On the front of a patrol robot a flat deck juts out ahead of the chest, with hinge screws and the threads of a junction box open to the rain. Two covers a year are wanted for that area. Take the deck's top and its front edge as datum. The screws lie within 100 mm either side of the centre, from 12 to 107 mm behind the edge. Two more, stainless M4 button screws in blind threads, hold the deck down 154 mm off the centre and 18 mm behind the edge. The chest's face rises at 129 mm. Body covers hang beside it, from 178 mm off the centre and 30 mm above the deck. The front door swings right up and leans back over the edge; 20 mm above the deck its face comes 2.5 mm behind the edge. Visitors will rest a hand here, so allow 100 N in the middle.

A single sheet with one fold is enough: 2 mm 5052, laser-cut and bent on the brake. It is 306 mm wide and reaches from 7 to 126 mm behind the deck's edge, so it covers the hinge screws and the junction box's threads, and leaves 3 mm to the chest. The two screws that hold the deck down stand half out from under its sides. Being stainless and in blind threads they can take the rain. The lid's edge stands less than 0.5 mm in the way of a straight 2.5 mm key, 16 mm above their heads, so a ball-ended key leaned 2° outward turns them with the lid on.

The top stands 20 mm above the deck, 10 mm lower than the hems of the covers beside it. At that height its front is 4.5 mm behind the leaning door. The front edge is folded down to 6 mm above the deck. That lip hides the gap, stiffens the edge that hands reach first, and still lets water run out beneath.

Four M4 screws, 280 × 92 mm apart, hold it through spacers. Between them 100 N bends the sheet with 7 N m, or about 88 MPa even without the lip's help.

The part in FreeCAD (millimetres):

```python
"""Box lid, drawn where it sits on the robot: the deck's top is z = 278, its front edge y = -460, and +y runs back to the chest."""

import math
import FreeCAD as App
import Part
from FreeCAD import Vector

CLEAR = {3: 3.4, 4: 4.5, 5: 5.5, 6: 6.6, 8: 9, 10: 11}
LID_Z, LID_W, LID_Y, LID_LIP = 298, 306, (-453, -334), 12
LID_SCREWS = [(x, y) for x in (-140, 140) for y in (-438, -346)]

LID_T = 2
LID_R = 3  # inside radius of the bend


def point(y, z):
    """A point of the profile, on the lid's left end."""
    return Vector(-LID_W / 2, y, z)


def bend(y, z, r):
    """The quarter arc around (y, z), from its top to its front."""
    s = r * math.sqrt(0.5)
    return Part.Arc(point(y, z + r), point(y - s, z + s), point(y - r, z)).toShape()


front, back = LID_Y
bottom = LID_Z - LID_LIP - LID_T
outer_r = LID_R + LID_T
bend_y, bend_z = front + outer_r, LID_Z - outer_r

profile = Part.Wire([
    Part.makeLine(point(back, LID_Z), point(bend_y, LID_Z)),
    bend(bend_y, bend_z, outer_r),
    Part.makeLine(point(front, bend_z), point(front, bottom)),
    Part.makeLine(point(front, bottom), point(front + LID_T, bottom)),
    Part.makeLine(point(front + LID_T, bottom), point(front + LID_T, bend_z)),
    bend(bend_y, bend_z, LID_R),
    Part.makeLine(point(bend_y, LID_Z - LID_T), point(back, LID_Z - LID_T)),
    Part.makeLine(point(back, LID_Z - LID_T), point(back, LID_Z)),
])
lid = Part.Face(profile).extrude(Vector(LID_W, 0, 0))

holes = [Part.makeCylinder(CLEAR[4] / 2, LID_T, Vector(x, y, LID_Z - LID_T)) for x, y in LID_SCREWS]

result = lid.cut(holes)
Part.show(result)
```
